The lower contact of a vacuum interrupter rides on a conductor that slides 9 mm up and down through a bellows. Design that conductor. Heights count from its lower end with the contacts closed.

- Contact cup: its back lies at 81 mm, with a 16 mm hole through a 5 mm floor.
- Bellows: its top is closed by a 1 mm shield with a 24 mm hole, at 71.5 to 72.5 mm. Air inside pushes the shield up. The bellows must never be twisted.
- Plastic guide: fixed, from 11.5 to 44 mm. Its opening is 24.1 mm round, with two flats 22.1 mm apart. Three screws hold it from below, 21.5 mm from the axis; their heads stand out 2.2 mm under it.
- Lower end: a drive rod's M12 thread enters by 18 mm, and its nut clamps a copper braid against the end face. A spanner must hold the stem meanwhile.
- 630 A at up to 2.5 A/mm²; 1,470 N of contact force; about 1.1 m/s; 10,000 operations.
- High vacuum above the shield; brazed in a furnace.
- 1,800 a year.

Twisting would ruin the bellows, so the stem has two flats, 21.9 mm across. They run in the guide with 0.1 mm a side, and they take the spanner while the braid's nut is tightened. Below the guide 11.5 mm of stem stay free, and below its screw heads 9.3 mm, so the spanner may be 9 mm thick at most.

The flats reach up to 56 mm. When the contacts open, the stem drops 9 mm and the guide's top then stands at 53 mm on it. Flats of less than 53 mm would jam there.

The stem is turned from oxygen-free copper, for the vacuum and the brazing, and the flats are milled. A 33 mm collar at 72.5 mm backs the thin shield against the air's push. The 15.9 mm spigot on top leaves 0.05 mm a side for braze in the cup.

The M12 thread is 22 mm deep for the rod's 18 mm. Beside it and between the flats 323 mm² of copper are left, so 630 A make 2.0 A/mm².

The model, in FreeCAD:

```python
"""Moving stem."""

import FreeCAD as App
import Part
from FreeCAD import Vector

BRAZE = 0.1  # taken off a spigot that is brazed in
PITCH = {3: 0.5, 4: 0.7, 5: 0.8, 6: 1, 8: 1.25, 10: 1.5, 12: 1.75, 14: 1.5, 16: 2, 24: 3, 25: 1.5, 33: 1.5}
CONTACT_Z = 617
CONTACT_H = 5
CUP_H = 16
CUP_FLOOR = 5
CUP_SEAT = 16
STEM_TIP = CONTACT_H + CUP_H  # from the contact's face to the stem's shoulder
STEM_D = 24
STEM_END = 515
STEM_FLATS = (22, 56)
ENVELOPE_Z = 547
END_CAP_H = 12
END_CAP_T = 1.5
SHIELD_T = 1
BELLOWS_Z, BELLOWS = ENVELOPE_Z - END_CAP_H + END_CAP_T, (43, 33, 50)


def turned(*corners):
    """A round piece from its half section (r, z)."""
    points = [Vector(r, 0, z) for r, z in corners]
    face = Part.Face(Part.makePolygon(points + points[:1]))
    return face.revolve(Vector(0, 0, 0), Vector(0, 0, 1), 360)


def stepped(start, *steps, edge=0.5):
    """A shaft from z = start through steps (diameter, to z). edge chamfers both ends."""
    rim, z = [], start
    for d, to in steps:
        rim += [(d / 2, z), (d / 2, to)]
        z = to
    first, last = rim[0][0], rim[-1][0]
    rim = [(first - edge, start), (first, start + edge), *rim[1:-1], (last, z - edge), (last - edge, z)]
    return turned((0, start), *rim, (0, z))


def tap(m, depth):
    """Blind thread up from z = 0, drilled three pitches deeper."""
    core, floor = (m - PITCH[m]) / 2, depth + 3 * PITCH[m]
    return turned((0, 0), (m / 2, 0), (m / 2, depth), (core, depth), (core, floor), (0, floor + 0.6 * core))


def flats(across, low, high):
    """The room beside two flats on a round part, square to y."""
    return [Part.makeBox(50, 20, high - low, Vector(-25, y, low)) for y in (-across / 2 - 20, across / 2)]


collar, top = BELLOWS_Z + BELLOWS[2] + SHIELD_T - STEM_END, CONTACT_Z - STEM_TIP - STEM_END
stem = stepped(0, (STEM_D - BRAZE, collar), (33, collar + 4), (STEM_D, top), (CUP_SEAT - BRAZE, top + CUP_FLOOR - 0.5))
stem = stem.cut(tap(12, 22))
for room in flats(STEM_FLATS[0] - 0.1, 0, STEM_FLATS[1]):
    stem = stem.cut(room)

result = stem.removeSplitter()
Part.show(result)
```
